- A loose shelf for pots, which the owner can move up or down inside a kitchen cabinet.
- Side walls: 444 mm apart.
- Support: four round pins, 5 mm thick, that stick out 8 mm from the walls, 180 mm either side of the cabinet's middle.
- Doors close at front and back, 242 mm from the middle. The shelf goes in through either doorway.
- Load: 150 N spread over it, with less than 1 mm of sag.
- It must not slide off its pins when a pot is dragged across it.
- A 2 mm wood band is added to the front and back edges afterwards.
- Yearly need: 300.

Sag sets the thickness. In 18 mm veneered MDF, 150 N over 442 mm gives 5 × 150 × 442³ / (384 × 2500 × 221,600) = 0.3 mm. Even if creep doubles that, it stays under 1 mm. The board is routed from sheet.

It is 442 mm long, which leaves 1 mm at each wall for getting it in. It is 456 mm deep, or 460 with its bands, so 12 mm stays free before each door.

Four slots in the underside drop over the pins. They are 6.35 mm wide, to allow for the pins' positions, and 2.5 mm deep, half a pin. A dragged pot moves the shelf about a millimetre and then the slots hold it. To shift the shelf, lift it a few millimetres and draw it out. The slots run out at the ends, so the shelf simply comes down on the pins from above.

CAD program (OpenSCAD, mm):

```openscad
// Cabinet shelf.

$fn = 96;

BOARD = 18;
BAY = 480;
SHELF_W = 460;
SHELF_L = BAY - 2 * BOARD - 2;
EDGING_T = 2;
PEG_D = 5;
PEG_L = 16;
PEG_Y = 180;
PEG_SEAT = 6.35;
BOTH = [1, -1];
PEG_SEAT_L = PEG_L + 2;
eps = 0.01;

module four(x, y, z) {
    for (i = BOTH, j = BOTH)
        translate([i * x, j * y, z])
            children();
}

module slot(length, d) {
    hull()
        for (i = BOTH)
            translate([i * (length - d) / 2, 0])
                circle(d = d);
}

// seats that keep it on its pins
module seats() {
    four(SHELF_L / 2, PEG_Y, -eps)
        linear_extrude(PEG_D / 2 + eps)
            slot(PEG_SEAT_L, PEG_SEAT);
}

difference() {
    translate([-SHELF_L / 2, -(SHELF_W - 2 * EDGING_T) / 2, 0])
        cube([SHELF_L, SHELF_W - 2 * EDGING_T, BOARD]);
    seats();
}
```
